- Holds a toy's solar module and tips on a support rod. Datum: where the tilt axis, which runs lengthwise, crosses the vertical swivel axis.
- Module: 62 x 28 x 2.5 mm, pressed in from above. Solder, out to 10.2 mm aside, and a 1.4 mm bead of epoxy stand on its back. Its leads end in a plug of 5.8 x 4 mm section, which must pass through.
- Rod stubs, both pointing aft: 3 mm, from 3.3 ahead to 0.7 ahead; 4 mm, from 10.4 to 13.8 behind. A rubber ring on the rear one needs 1.2 mm at its front shoulder; a washer seats on its end.
- Rod stops: touch a flat underside 4 mm above the axis at 20°.
- Roof crest: 5.3 mm below the axis, to be cleared at 20° on every heading.
- Load: 10 N down, 44 behind and 18 aside.
- Outdoor sun; 60,000 a year.

The module should go in without tools, so I use eight clips moulded with the ABS frame. Each bends 0.45 mm at 0.9 mm thickness. From the pocket's floor it would be about 4.5 mm long and strained by 3%, too much for ABS. I let each clip rise from a well below the floor. At 6.8 mm long the strain is 1.3%. Plain ABS turns brittle in outdoor sun, and the clips and lugs are thin, so I have the frame moulded in a UV-stabilised grade. The stabiliser hardly alters stiffness or shrinkage, so the clips keep their sizes. It slows the ageing but doesn't stop it.

Two ribs hold the module 1.7 mm off the floor, which clears the epoxy and the solder. The ribs begin 10.8 mm aside, 0.6 mm beyond the solder, so the module's 0.2 mm of side play can't bring the two together. If they began at 10 mm, the outer solder pad would lap 0.2 mm over one of them. Solder there could hold the module up, and the clips have only 0.2 mm to spare above it. A slot of 10 x 5.6 mm lets the plug through.

Two lugs, 2.2 mm thick, have eyes of 3.2 and 4.2 mm for the stubs. The finger's lever along the axis alone puts 32 N on the rear one and 22 N on the front one, so 1.2 mm webs carry them out to the pocket's walls.

The underside lies 4 mm above the axis and reaches 22.6 mm out. At 20° its edge sinks to 4 mm below the axis and clears the roof by over 1 mm.

CAD program (build123d, mm):

```python
"""Panel frame, of UV-stabilised ABS. Its origin lies on the tilt axis."""

import functools
import math
from build123d import *

DRAFT = 2  # outer skins
RIB_DRAFT = 0.6  # ribs, bosses and bores
RIB_LEAN = math.tan(math.radians(RIB_DRAFT))
FAR = 120  # beyond every piece
STUB_D = 4
LUG_T = 2.2
LUG_WALL = 1.3
LUG_PLAY = 0.2
GUIDE_D = 3
GUIDE_X, STUB_X = -2.9, 11.6  # the lugs' front faces, from the swivel's axis
WEB_END_Z = 3.4  # where the lugs' webs meet the pocket's walls
FRAME_Z, FRAME_TOP, FRAME_WALL, FRAME_BEAD = 4, 9.8, 1.2, 0.3
BEZEL_L, BEZEL_W, BEZEL_Z = 67.5, 35, 10.2
FRAME_NOSE, FRAME_BAR, FRAME_HORN, FRAME_Y = -41.5, 37.5, 46, 22.3
RAIL_ROUND, NOSE_ROUND, HORN_W = 3.4, 7.5, 8.6
LEDGE_X, LEDGE_Z = (-31, 36), 7.6  # the step along each rail
MODULE_L, MODULE_W, MODULE_T, MODULE_Z, MODULE_PLAY = 62, 28, 2.5, 6.9, 0.2
CLIP_XS, CLIP_W, CLIP_T, CLIP_SLIT, CLIP_BARB, CLIP_RAMP = (-24.5, -15.5, 15.5, 24.5), 2.5, 0.9, 1.1, 0.65, 1.2
CLIP_ROOT, CLIP_WINDOW, CLIP_WALL = 3, 1.3, 1  # each clip rises from a well below the floor: 6.8 long, it bends 0.45 at a strain of 1.3%
BEARER_Y, LEAD_SLOT = 10.8, (-15, -6.7, 10, 5.6)  # ribs under the module, clear of its solder; x, y, length and width of the way out for leads and plug
POCKET_X, POCKET_Y, POCKET_Z = MODULE_L / 2 + MODULE_PLAY, MODULE_W / 2 + MODULE_PLAY, FRAME_Z + FRAME_WALL
BARB_Z = MODULE_Z + MODULE_T + MODULE_PLAY
SIDES = (-1, 1)
LENGTHWISE = Rot(0, 90, 0)  # lays Z along the vehicle


def turned(points, axis=Axis.Z, plane=Plane.XZ, rounds=()):
    """A profile turned about an axis; rounds are (corner, radius)."""
    with BuildPart() as solid:
        with BuildSketch(plane) as profile:
            Polygon(*points, align=None)
            for corner, radius in rounds:
                fillet(profile.vertices().sort_by_distance(corner)[0], radius)
        revolve(axis=axis)
    return solid.part


def rib(x0, x1, y0, y1, tip, root, lean=RIB_LEAN):
    """A wall or block of these sizes at its tip, drafted toward its root."""
    with BuildPart() as solid:
        for z, grow in ((tip, 0), (root, 2 * abs(root - tip) * lean)):
            with BuildSketch(Plane.XY.offset(z)):
                with Locations(((x0 + x1) / 2, (y0 + y1) / 2)):
                    Rectangle(abs(x1 - x0) + grow, abs(y1 - y0) + grow)
        loft(ruled=True)
    return solid.part


def along(points, x0, x1):
    """A cross section (y, z), drawn out from x0 to x1."""
    with BuildPart() as solid:
        with BuildSketch(Plane.YZ.offset(x0)):
            Polygon(*points, align=None)
        extrude(amount=x1 - x0, dir=(1, 0, 0))
    return solid.part


def both_sides(half):
    return [*half, *[(-a, b) for a, b in half[::-1]]]


def frame_outline(z, inset, nose_inset, wall=0):
    """The frame's plan: a bowed nose, two rails that end in horns, and a bar between them."""
    tight = 0.7 * inset + 0.35 * wall  # the edges between the horns round off less than the rails
    side, nose, back, tip, inner = FRAME_Y - inset, FRAME_NOSE + nose_inset, FRAME_BAR - tight, FRAME_HORN - 1.2 * inset, FRAME_Y - HORN_W + tight
    middle, front, rear = (side + inner) / 2 + 0.3, FRAME_NOSE + 11 + 0.4 * nose_inset, FRAME_HORN - 8
    runs = [[(nose + 1, -0.55 * side), (nose - 1, 0), (nose + 1, 0.55 * side)],
            [(nose + 1, 0.55 * side), (nose + 1.9, 0.8 * side), (nose + 3, side), (front, side)],
            [(front, side), (rear, side)],
            [(rear, side), (tip - 1.5, side), (tip, (middle + side) / 2), (tip, middle)],
            [(tip, middle), (tip, (middle + 2 * inner) / 3), (back + 4.5, inner), (back + 2, inner - 1)],
            [(back + 2, inner - 1), (back + 0.5, inner - 1.6), (back, inner - 2.5), (back, inner - 4.5)]]
    runs += [[(back, inner - 4.5), (back, 4.5 - inner)], *[[(x, -y) for x, y in run[::-1]] for run in runs[:0:-1]]]
    return Wire([Edge.make_bezier(*[(x, y, z) for x, y in run]) for run in runs])


def frame_body(wall=0):
    """The frame's rounded body; with a wall, the room under it."""
    turns = [math.radians(t) for t in range(8, 81, 12)]
    rise = lambda t: (math.sin(t) - math.sin(turns[0])) / (math.sin(turns[-1]) - math.sin(turns[0]))
    foot, top = FRAME_Z - wall / 2, FRAME_TOP - wall
    return Solid.make_loft([frame_outline(foot + (top - foot) * rise(t), wall + (RAIL_ROUND - wall) * (1 - math.cos(t)),
                                          1.2 * wall + NOSE_ROUND * (1 - math.cos(t)), wall) for t in turns])


def at_clips(shape):
    return [Pos(x, 0) * Rot(0, 0, turn) * shape for x in CLIP_XS for turn in (0, 180)]


def clip_wells():
    """The walls round each clip, which reach down through the floor to its root."""
    half = CLIP_W / 2 + CLIP_SLIT + CLIP_WALL
    return at_clips(rib(-half, half, POCKET_Y - CLIP_WINDOW - CLIP_WALL, POCKET_Y + CLIP_T + CLIP_SLIT + CLIP_WALL, CLIP_ROOT - CLIP_WALL, FRAME_TOP - FRAME_WALL / 2))


@functools.cache
def frame_skin():
    """The rounded body, the bezel round the module, the ledge and the bead along the rails, and stock for the clips."""
    with BuildPart() as ledge:
        with BuildSketch(Plane.XY.offset(FRAME_Z + FRAME_WALL / 2)):
            with Locations((sum(LEDGE_X) / 2, 0)):
                RectangleRounded(LEDGE_X[1] - LEDGE_X[0], 2 * FRAME_Y + 0.1, 3)
        extrude(amount=LEDGE_Z - FRAME_Z - FRAME_WALL / 2, taper=DRAFT)
        fillet(ledge.faces().sort_by(Axis.Z)[-1].edges(), 0.5)
    with BuildPart() as skin:
        with BuildSketch(Plane.XY.offset(MODULE_Z)):
            RectangleRounded(BEZEL_L, BEZEL_W, 2)
        extrude(amount=BEZEL_Z - MODULE_Z, taper=DRAFT)
        add(frame_body())
        add(Solid.make_loft([frame_outline(FRAME_Z, -FRAME_BEAD, -FRAME_BEAD), frame_outline(FRAME_Z + FRAME_WALL, 0.1 - FRAME_BEAD, 0.1 - FRAME_BEAD)], ruled=True))
        add([ledge.part, *clip_wells()])
        add(at_clips(rib(-CLIP_W / 2 - 0.5, CLIP_W / 2 + 0.5, POCKET_Y - 1, POCKET_Y + CLIP_T + 0.5, BARB_Z + CLIP_RAMP + 0.4, POCKET_Z)))
    return skin.part


def clip_windows():
    """The holes in the wells' floors, under each clip's barb."""
    return at_clips(rib(-CLIP_W / 2 - 0.1, CLIP_W / 2 + 0.1, POCKET_Y - CLIP_WINDOW + 0.2, POCKET_Y, BARB_Z, CLIP_ROOT - CLIP_WALL))


@functools.cache
def frame_pocket():
    """The module's pocket, the clips' wells and the leads' slot, less the bearers and clips that stand in them."""
    x, y, length, width = LEAD_SLOT
    half, back, nose = CLIP_W / 2 + CLIP_SLIT, POCKET_Y + CLIP_T, BARB_Z + 0.2
    top, foot = nose + CLIP_RAMP, CLIP_ROOT - 0.1
    with BuildPart() as clip:
        add(along([(POCKET_Y, foot), (back + 0.55, foot), (back + 0.08, CLIP_ROOT + 0.5), (back - 0.05, top), (POCKET_Y + 0.05, top), (POCKET_Y - CLIP_BARB, nose),
                   (POCKET_Y - CLIP_BARB, BARB_Z), (POCKET_Y, BARB_Z)], -CLIP_W, CLIP_W))
        add(rib(-CLIP_W / 2 + 0.02, CLIP_W / 2 - 0.02, 0, FAR, top + 0.5, foot - 1), mode=Mode.INTERSECT)
    with BuildPart() as pocket:
        add(rib(-POCKET_X, POCKET_X, -POCKET_Y, POCKET_Y, POCKET_Z, FRAME_TOP + 2))
        add(at_clips(rib(-half, half, POCKET_Y - CLIP_WINDOW + 0.3, back + CLIP_SLIT, CLIP_ROOT, FRAME_TOP + 2)))
        with BuildSketch(Plane.XY.offset(FRAME_Z)):
            with Locations((x, y)):
                RectangleRounded(length, width, 1.5)
        extrude(amount=2 * FRAME_WALL)
        add([rib(-POCKET_X - 1, POCKET_X + 1, side * BEARER_Y, side * (BEARER_Y + FRAME_WALL), MODULE_Z, POCKET_Z - 0.1) for side in SIDES], mode=Mode.SUBTRACT)
        add([*at_clips(clip.part), *clip_windows()], mode=Mode.SUBTRACT)
    return pocket.part


@functools.cache
def frame_room():
    x, y = POCKET_X + FRAME_WALL, POCKET_Y + FRAME_WALL
    with BuildPart() as room:
        add(frame_body(FRAME_WALL))
        add([rib(-x, x, -y, y, FRAME_Z - 1, FRAME_TOP), *clip_wells()], mode=Mode.SUBTRACT)
    return room.part


def lug_bores(end):
    """The ways of the rod's two stubs, as one stepped pin from the front lug back to end."""
    guide, main, step = (GUIDE_D + LUG_PLAY) / 2, (STUB_D + LUG_PLAY) / 2, STUB_X - 1
    return LENGTHWISE * turned([(0, GUIDE_X - 0.5), (guide, GUIDE_X - 0.5), (guide, step), (main, step), (main, end), (0, end)])


def frame_lug(x, d):
    """An eye for a stub of the rod, in a web that carries its load out to the pocket's walls."""
    r, reach, middle = (d + LUG_PLAY) / 2 + LUG_WALL, POCKET_Y + FRAME_WALL / 2, x + LUG_T / 2
    with BuildPart() as lug:
        add(along(both_sides([(reach, FRAME_Z), (reach, WEB_END_Z), (r / 2, 0.3 - r * math.sin(math.radians(60)))]), -FAR, FAR))
        add(rib(middle - FRAME_WALL / 2, middle + FRAME_WALL / 2, -FAR, FAR, -r, FRAME_Z), mode=Mode.INTERSECT)
        with BuildSketch(Plane.YZ.offset(x)):
            Circle(r)
            Polygon(*both_sides([(r + 0.6, FRAME_Z), (r - 0.05, -0.5)]), align=None)
        extrude(amount=LUG_T, dir=(1, 0, 0))
    return lug.part


def frame_lugs():
    return [frame_lug(GUIDE_X, GUIDE_D), frame_lug(STUB_X, STUB_D)]


with BuildPart() as frame:
    add(frame_skin())
    add(frame_room(), mode=Mode.SUBTRACT)
    add(frame_lugs())
    add([frame_pocket(), *clip_windows(), lug_bores(STUB_X + LUG_T)], mode=Mode.SUBTRACT)

result = frame.part
```
